A conduit with an air hose and a lead runs outside a robot's arm. At the elbow it passes a slide ring, loops behind, and returns to a fixed clamp. One part holds both fittings.

Datum: midway between two M6 threads, 40 mm apart along X, in a flat pad on the elbow.
- The slide ring hangs below the part at X 28, Y 65, on an M6 stud that reaches 6 mm into it.
- The clamp stands on top at X −38, Y 24, on an M6 stud 9 mm long. There is free space under this place.
- Both hold the conduit 36 mm from the part's face.
- A return spring pushes on the slide ring with up to 78 N along the conduit, near enough along X.
- The arm moves quickly, in damp dust. Make 400 a year.

All four fixing points lie in one plane, so a flat plate does the job with no bend. I draw the shortest outline round them, with a 12 mm radius at each point, and laser-cut it from S235.

The threads set the thickness. The slide ring's stud reaches 6 mm, so 6 mm of plate gives M6 a full diameter of thread without a nut. Both fittings screw straight into the plate; the clamp's longer stud comes through into free space.

The load is small. The spring's 78 N acts 36 mm off the plate and twists it with 2.8 N m. Even a strip only 24 mm wide would see a shear stress of 2,800 / (0.28 × 24 × 6²) = 12 MPa. The same force acts 65 mm from the line of the screws and bends the strip in its own plane: 78 × 65 / (6 × 24² / 6) = 9 MPa. S235 yields at 235 MPa, and at about 135 MPa in shear.

Two 6.6 mm holes take the screws to the pad. The arm's quick moves can shake dry threads loose, so the screws and both studs go in with medium thread locker. Bare S235 would rust in the damp, so the plate is painted, with its two threads masked.

The part in CadQuery (millimetres):

```python
"""Conduit bracket."""

import cadquery as cq

CLEARANCE = {3: 3.4, 4: 4.5, 5: 5.5, 6: 6.6, 8: 9, 10: 11, 12: 13.5, 16: 17.5}
T = 6
SCREWS = 40
GUIDE = (28, 65)
CLAMP = (-38, 24)
CLAMP_STUD = 6

half = SCREWS / 2
bracket_screws = [(-half, 0), (half, 0)]

result = (
    cq.Workplane("XY")
    .polyline([*bracket_screws, GUIDE, CLAMP])
    .close()
    .offset2D(12, "arc")
    .extrude(T)
    .faces(">Z")
    .workplane(origin=(0, 0, 0))
    .pushPoints(bracket_screws)
    .hole(CLEARANCE[6])
    .faces(">Z")
    .workplane(origin=(0, 0, 0))
    .pushPoints([GUIDE, CLAMP])
    .hole(CLAMP_STUD)
)
```
